A walking robot's trunk is hinged by a motor module across the body, and this piece fixes the module to the rear frame. From the hinge axis (x forward, z up, y = 0 in the robot's middle), the module's flat faces back at x = -38, centred on y = -6, z = 0, with four M3 threads (y ±8, z ±14), two dowels (z ±14) and a cable port in its middle; the frame is a tray 112 mm wide inside, from z = -28 to its lid at 24, with 2 mm bend radii and M4 holes above and below at x = -42, y = -40, 20 and 44. Between the module's end (y = -48) and the front frame's arm (y = -56) it must hold a 12 mm pivot pin on the axis, and stop the front frame's web, 39 mm ahead of the axis, at 16 degrees down through a 3 mm pad centred 20 mm below the axis. The drive gives 44 N m, the hanging front 20 N m; two a year.

I make one piece do three jobs, because separate brackets would have to be lined up with the hinge. It is milled from 7075-T6: an 8 mm web that closes the end of the tray, and a 6 mm arm that runs forward past the module with 1 mm free on each side.

The drive's 44 N m pulls two of the M3 screws with 44 / 0.028 / 2 = 790 N each, which they bear easily. Their heads are sunk 2.5 mm, with 5.5 mm of metal under them. M4 threads in the web's top and bottom edges tie it to lid and floor, and its lower corners are bevelled 2 mm to clear the tray's bends.

The arm's nose is cut at 16 degrees so that the pad meets the web squarely. The hanging front presses there with 20 / 0.02 = 1000 N. The pin pulls the arm forward almost as hard, so the two forces nearly cancel and leave the arm 20 N m to bear as bending on edge, about 11 MPa over its 43 mm height. The front frame's bearing holds the pin at y = -59.5, 7.5 mm outside the arm's middle, so the pin also bends the arm sideways, with up to 1000 x 0.0075 = 7.5 N m or 29 MPa across its 6 mm. Together that is about 40 MPa, which 7075-T6 bears easily. A set screw from above holds the pin.

CAD program (build123d, mm):

```python
"""Torso bracket. Closes the main tray and holds the torso module's housing. Its arm carries the pivot pin, and the buffer that stops the front frame.
The hinge axis runs along y at x = 188, z = -50."""

import math
from dataclasses import dataclass
from build123d import *

TORSO_X, TORSO_Z = 188, -50
TORSO_RANGE = (-16, 60)
PITCH = {2: 0.4, 2.5: 0.45, 3: 0.5, 4: 0.7, 5: 0.8}  # ISO metric coarse
CLEAR = {2: 2.4, 2.5: 2.9, 3: 3.4, 4: 4.5, 5: 5.5}
FOOT = 5.5  # what every link puts under the screws of a side mount
PAD_WIDTH, PAD_PITCH, PAD_SPAN = 34, 16, 28  # a side mount: four M3 screws and two dowels
PAD_SCREWS = [(u * PAD_PITCH / 2, v * PAD_SPAN / 2) for u in (-1, 1) for v in (-1, 1)]
PAD_DOWELS = [(0, v * PAD_SPAN / 2) for v in (-1, 1)]
DOWEL_SLIP = 3.02
DOWEL_SLOT, DOWEL_LEAD = 4, 3.8  # a link has one round hole and one slot along the dowels' line, both countersunk
HOUSING_MOUNT = 42
STACK_FROM = 37
BEARING_W, BEARING_RIB, HUB_SHOULDER = 7, 1.5, 1.5
DUST_SEAL_DEPTH = 0.8
SLEEVE_BOSS = 0.5
SLEEVE_LUGS = 23


def polar(r, angle):
    return r * math.cos(math.radians(angle)), r * math.sin(math.radians(angle))


def circle_of(r, count, start=0):
    return [polar(r, start + 360 * k / count) for k in range(count)]


@dataclass
class JointSize:
    """One size of the joint module: its motor, strain-wave set and output bearings, and what follows from them."""
    prefix: str
    stack: float
    spline_d: float
    spline_width: float
    spline_screw_count: int
    cup_d: float
    cup_length: float
    cup_boss_d: float
    cup_screw: int
    cup_screw_length: int
    cup_screw_r: float
    cup_dowel_r: float
    bearing_bore: float
    bearing_d: float
    carrier_screw_angles: tuple
    floor: float
    tube_bore: float
    rated: float
    peak: float
    speed: float

    def __post_init__(self):
        # across
        self.housing_d, self.gear_d, self.step_d, self.pilot_d = self.spline_d + 14, self.spline_d + 12, self.spline_d + 0.4, self.spline_d - 12
        self.carrier_bore = round(self.cup_d + 1.6)
        self.carrier_d, self.shoulder_d, self.tube_flange_d = self.carrier_bore + 7, self.bearing_bore + 4, round(self.cup_boss_d + 2)
        self.sleeve_bore, self.sleeve_d, self.seal_root = self.carrier_d + 1, self.carrier_d + 6, self.carrier_d - 2 * DUST_SEAL_DEPTH
        self.housing_pad, self.sleeve_pad = self.housing_d / 2 + 1, self.sleeve_d / 2 + 1
        self.housing_blank, self.sleeve_blank = (round(math.hypot(2 * pad, PAD_WIDTH) + 0.4, 1) for pad in (self.housing_pad, self.sleeve_pad))
        # along
        self.stack_to = STACK_FROM + self.stack
        self.front_bearing, self.spline_from, self.flange_end = self.stack_to + 0.5, self.stack_to + 7.5, self.stack_to + 8
        self.spline_to, self.cup_end = self.spline_from + self.spline_width, self.spline_from + self.cup_length
        self.housing_end, self.carrier_flange = self.spline_to - 2, self.spline_to + 3.5
        self.wave_screw_z, self.wave_hub_end = self.spline_to + 2.8, self.spline_to + 6
        self.bearings = [self.cup_end + HUB_SHOULDER + k * (BEARING_W + BEARING_RIB) for k in range(2)]
        self.carrier_end = self.bearings[1] + BEARING_W
        self.sleeve_floor, self.tube_end = self.carrier_end + SLEEVE_BOSS, self.carrier_end + 2.5
        self.sleeve_end = self.sleeve_floor + self.floor
        self.sleeve_mount, self.lug_from = self.sleeve_end - SLEEVE_LUGS / 2, self.sleeve_end - SLEEVE_LUGS
        self.sleeve_from, self.seal_z = self.lug_from - 4, self.lug_from - 1.5
        self.ring_grooves = [self.sleeve_mount + u * PAD_PITCH / 4 for u in (-1, 1)]
        self.tube_flange = self.sleeve_end - 0.5 - self.cup_screw_length
        # round about
        self.carrier_screws = [polar(self.spline_d / 2 + 3.25, v * angle) for v in (1, -1) for angle in self.carrier_screw_angles]
        self.spline_screws = circle_of(self.spline_d / 2 - 3, self.spline_screw_count, 20)
        self.cup_screws, self.cup_dowels = circle_of(self.cup_screw_r, 6, 30), circle_of(self.cup_dowel_r, 2)

    def name(self, piece):
        return f"{self.prefix} {piece}".strip().capitalize()


TORSO = JointSize("Torso", stack=14, spline_d=60, spline_width=6.5, spline_screw_count=12, cup_d=43.4, cup_length=26.5, cup_boss_d=27.2, cup_screw=5, cup_screw_length=30, cup_screw_r=9.5, cup_dowel_r=10.75,
                  bearing_bore=30, bearing_d=42, carrier_screw_angles=(54, 90, 126), floor=7.5, tube_bore=0, rated=35, peak=44, speed=210)
ADAPTER_HOLE = 10
SHEET = 2
TRAY_X = (-140, TORSO_X - TORSO.housing_pad)
TRAY_FLOOR = -80
TRAY_TOP = -26
FRAME_BOTTOM = TRAY_FLOOR + SHEET
WEB, BRACKET_ARM = 8, 6
TORSO_Y = -48  # the torso module's cap end
BRACKET_X, YOKE_X = TRAY_X[1] - WEB, TORSO_X + TORSO.housing_d / 2 + 2
BRACKET_SCREWS = [-40, 20, 44]
PIVOT_D = 12
PIVOT_EYE = 15
BUFFER = (3, 14)
BUFFER_DROP = 20
DOWN = (Align.CENTER, Align.CENTER, Align.MAX)
SIDEWAYS = Plane((0, 0, 0), x_dir=(1, 0, 0), z_dir=(0, -1, 0))  # sketches in x and z


def facing(at, out, x_dir=None):
    """A place whose z points out of the face that it lies on."""
    return Location(Plane(at, x_dir=x_dir, z_dir=out))


def on_top(points, z):
    return [Pos(x, y, z) for x, y in points]


def underneath(points, z):
    return [facing((x, y, z), (0, 0, -1)) for x, y in points]


def block(xs, ys, zs, mode=Mode.ADD):
    with Locations((min(xs), min(ys), min(zs))):
        Box(*(abs(b - a) for a, b in (xs, ys, zs)), align=Align.MIN, mode=mode)


def both(half):
    return -half, half


def holes(places, d, depth):
    with Locations(*places):
        Cylinder(d / 2, depth, align=DOWN, mode=Mode.SUBTRACT)


def tapped(places, d, depth):
    """Blind threads, with the tap drill running on under them."""
    holes(places, d, depth)
    holes(places, d - PITCH[d], depth + 1.6 * PITCH[d])


def counterbored(places, d, depth, head_d, head_depth):
    holes(places, CLEAR[d], depth)
    holes(places, head_d, head_depth)


def rounded(points, radius):
    """A flat outline with rounded corners; a third number is that corner's own radius."""
    face = Face(Wire.make_polygon([Vector(x, y) for x, y, *_ in points]))
    for x, y, *own in points:
        if r := own[0] if own else radius:
            face = face.fillet_2d(r, [v for v in face.vertices() if abs(v.X - x) + abs(v.Y - y) < 1e-6])
    return face


def slab(face, z0, z1, mode=Mode.ADD, plane=Plane.XY):
    extrude(plane.offset(z0) * face, z1 - z0, dir=plane.z_dir, mode=mode)


def dowel_slots(places, depth):
    """Slots along their places' x."""
    for place in places:
        with BuildSketch(Plane(place)) as slot:
            SlotOverall(DOWEL_SLOT, DOWEL_SLIP)
        extrude(slot.sketch, -depth, mode=Mode.SUBTRACT)


def dowel_holes(places, depth):
    """In the face that meets a module's pad: the round hole sets the place, the slot only the angle."""
    hole, slot = (Plane(place) for place in places)
    holes(places[:1], DOWEL_SLIP, depth)
    dowel_slots([facing(slot.origin, slot.z_dir, slot.origin - hole.origin)], depth)
    with Locations(*places):
        Cone(0, DOWEL_LEAD / 2, DOWEL_LEAD / 2, align=DOWN, mode=Mode.SUBTRACT)


BRACKET_POINTS = [(BRACKET_X + WEB / 2, y) for y in BRACKET_SCREWS]


def torso_pad(points, x, y, out):
    return [facing((x, y + u, TORSO_Z + v), (out, 0, 0)) for u, v in points]


def at_buffer(ahead, up):
    """x and z of a point that is given from the torso's axis, with the front frame lying on its stop."""
    (x, z), (u, v) = polar(ahead, TORSO_RANGE[0]), polar(up, TORSO_RANGE[0] + 90)
    return TORSO_X + x + u, TORSO_Z + z + v


BUFFER_SEAT, BUFFER_ENDS = YOKE_X - TORSO_X - BUFFER[0], [-BUFFER_DROP + u for u in both(BUFFER[1] / 2)]
PIVOT_SCREW = facing((TORSO_X, TORSO_Y - 1 - BRACKET_ARM / 2, TORSO_Z + PIVOT_EYE), (0, 0, 1))

face, y, outer = BRACKET_X + WEB, TORSO_Y + HOUSING_MOUNT, TORSO_Y - 1 - BRACKET_ARM
with BuildPart() as bracket:
    block((BRACKET_X, face), both(-outer), (FRAME_BOTTOM, TRAY_TOP))
    arm = [(face, FRAME_BOTTOM), (face + 20, FRAME_BOTTOM, 20), *[at_buffer(BUFFER_SEAT, end) for end in BUFFER_ENDS], (TORSO_X + PIVOT_EYE, TORSO_Z + PIVOT_EYE, 12), (face, TORSO_Z + PIVOT_EYE)]
    slab(rounded(arm, 0), -outer - BRACKET_ARM, -outer, plane=SIDEWAYS)
    for side in (-1, 1):  # clear of the tray's bends
        slab(rounded([(side * outer, FRAME_BOTTOM), (side * (outer + 2), FRAME_BOTTOM), (side * outer, FRAME_BOTTOM + 2)], 0), BRACKET_X, face + 8, Mode.SUBTRACT, Plane.YZ)
    counterbored(torso_pad(PAD_SCREWS, BRACKET_X, y, -1), 3, WEB, 6, WEB - FOOT)
    dowel_holes(torso_pad(PAD_DOWELS, face, y, 1), WEB)
    holes(torso_pad([(0, 0)], BRACKET_X, y, -1), ADAPTER_HOLE, WEB)
    holes([facing((TORSO_X, outer, TORSO_Z), (0, -1, 0))], PIVOT_D, BRACKET_ARM)
    holes([PIVOT_SCREW], 3, PIVOT_EYE)
    tapped(on_top(BRACKET_POINTS, TRAY_TOP) + underneath(BRACKET_POINTS, FRAME_BOTTOM), 4, 9.2)

result = bracket.part
```
